- Houses the joint between a valve's switch leads and its signal socket, outside on the side plate.
- Datum: midway between two 3.4 mm holes in that plate, 49 mm apart vertically, for screws from inside.
- Leads: four thin wires through a grommet 25 mm wide and 2 mm proud, centred 11 mm in front of the datum and 8 mm below it.
- Socket: M12 type with an M16 × 1.5 shell and a 19 mm hexagon 4 mm thick; it faces the rear. Its solder cups end 19 mm in front of the hexagon's seat.
- Room: socket and box must end within 41 mm behind the datum.
- Load: pull and knocks on the signal cable.
- Clean room air, up to 60 °C.
- Needed: 500 a year.

500 boxes a year do not pay for a mould, so I mill this from 6061-T6 bar and anodise it black. It is one open shell, 66 × 56 × 30 mm, and the valve's side plate closes it.

The pocket is 54 × 42 mm and 27 mm deep. It clears the grommet's rim by 0.5 mm at the bottom and leaves room to bend the wires behind the solder cups. R5.5 corners suit the cutter.

Walls are thick where something is fixed. The end walls are 6 mm, which gives the socket's M16 × 1.5 thread four turns against a pull on the cable. Top and bottom are 7 mm, with a blind M3 thread in each for the screws from inside, so no fixing shows. The outer face is 3 mm.

The socket's hexagon ends 37 mm behind the datum, within the 41 mm allowed. The outer long edges are rounded to R6.

The part in CadQuery (millimetres):

```python
"""Connector box."""

import cadquery as cq

PITCH = {3: 0.5, 4: 0.7, 5: 0.8, 6: 1, 8: 1.25, 10: 1.5, 12: 1.25}
TAP_DEPTH = {3: 7, 5: 10, 6: 16, 8: 16, 10: 19, 12: 21}
CASE_W = 30
CASE_H = 56
CASE_R = 6
CASE_D = 66
CASE_POCKET = (54, 42, 5.5)
CASE_WALL = 3
CONNECTOR_D = 16
CASE_END = (CASE_D - CASE_POCKET[0]) / 2
CASE_SCREWS = [(0, -24.5), (0, 24.5)]
CONNECTOR_X = (CASE_WALL - CASE_W) / 2


def tap(body, points, size, depth=0):
    depth = depth or TAP_DEPTH[size]
    return (
        body.pushPoints(points)
        .hole(size, depth)
        .pushPoints(points)
        .hole(size - PITCH[size], depth + 3 * PITCH[size])
    )


pocket = (
    cq.Workplane("YZ")
    .rect(CASE_POCKET[0], CASE_POCKET[1])
    .extrude(CASE_WALL - CASE_W)
    .edges("|X")
    .fillet(CASE_POCKET[2])
)

box = (
    cq.Workplane("YZ")
    .rect(CASE_D, CASE_H)
    .extrude(-CASE_W)
    .edges("|Y and <X")
    .fillet(CASE_R)
    .cut(pocket)
)
box = tap(box, CASE_SCREWS, 3)

connector = (
    cq.Workplane("XZ", origin=(CONNECTOR_X, CASE_D / 2, 0))
    .circle(CONNECTOR_D / 2)
    .extrude(CASE_END)
)

result = box.cut(connector)
```
